A motor controller sits inside a nylon nacelle under a drone's wing and sheds about 14 W in cruise. It needs a cooler that also closes its window and holds it up. Origin: middle of the seat on the nacelle; x across, y along the flight path, z away from the nacelle, mm.

The controller's hot face, 26 × 46, is glued to the cooler at z 0. The window round it is 27.4 × 48. Four tapping screws of 2.2, with heads 4.2 across, enter the nacelle at x ±12, y ±27. The recess leaves room for 38 × 62, and nothing should stand out more than 15. Air from the propeller flows along y at about 30 m/s, with snow or rain in it. Forty a year.

With air at this speed, 60 W/m²K is a cautious figure for the surface. A bare plate of 32 × 60 mm has 19 cm² and would run 14 / (60 × 0.0019) = 120 degrees above the air. Fins are needed.

Eight fins, 8 mm high and 1.2 mm thick, bring the area to about 99 cm² and the rise to about 24 degrees. They run along the airflow, and the gaps of about 2.3 mm let snow and water blow through. Between the two outermost fins on each side I leave 5.4 mm, so that a screw head and driver fit.

These unequal gaps are not a stock extrusion, and forty pieces a year don't pay for a die. But a shape that is the same along its whole length can be milled from 6061 flat bar in straight passes, the narrow gaps with a 2 mm slitting saw, and then sawn to length. Forty pieces need about 2.5 m of bar, and only four 2.4 mm holes remain to be drilled. The 2 mm base spreads the heat and covers the window by at least 2.3 mm all round. Black anodising protects it.

The part in CadQuery (millimetres):

```python
"""Heat sink."""

import cadquery as cq

PLATE_L = 60
SINK_W, SINK_BASE, SINK_HOLES = 32, 2, [(x, y) for x in (-12, 12) for y in (-27, 27)]  # a cruise controller's heat sink, 100 cm2 in the propeller's wash
FIN_X, FIN_T, FIN_H = (1.8, 5.3, 8.8, 15.4), 1.2, 8
SMALL_CLEAR = 2.4


def sink_outline():
    fins = sorted(way * x for x in FIN_X for way in (-1, 1))
    comb = [(round(x + side * FIN_T / 2, 2), SINK_BASE + high * FIN_H) for x in fins for side, high in ((-1, 0), (-1, 1), (1, 1), (1, 0))]
    return [(SINK_W / 2, 0), *comb[-2:0:-1], (-SINK_W / 2, 0)]


sink = (
    cq.Workplane("XZ")
    .polyline(sink_outline())
    .close()
    .extrude(PLATE_L / 2, both=True)
    .copyWorkplane(cq.Workplane("XY", origin=(0, 0, SINK_BASE)))
    .pushPoints(SINK_HOLES)
    .hole(SMALL_CLEAR, SINK_BASE)
)

result = sink
```
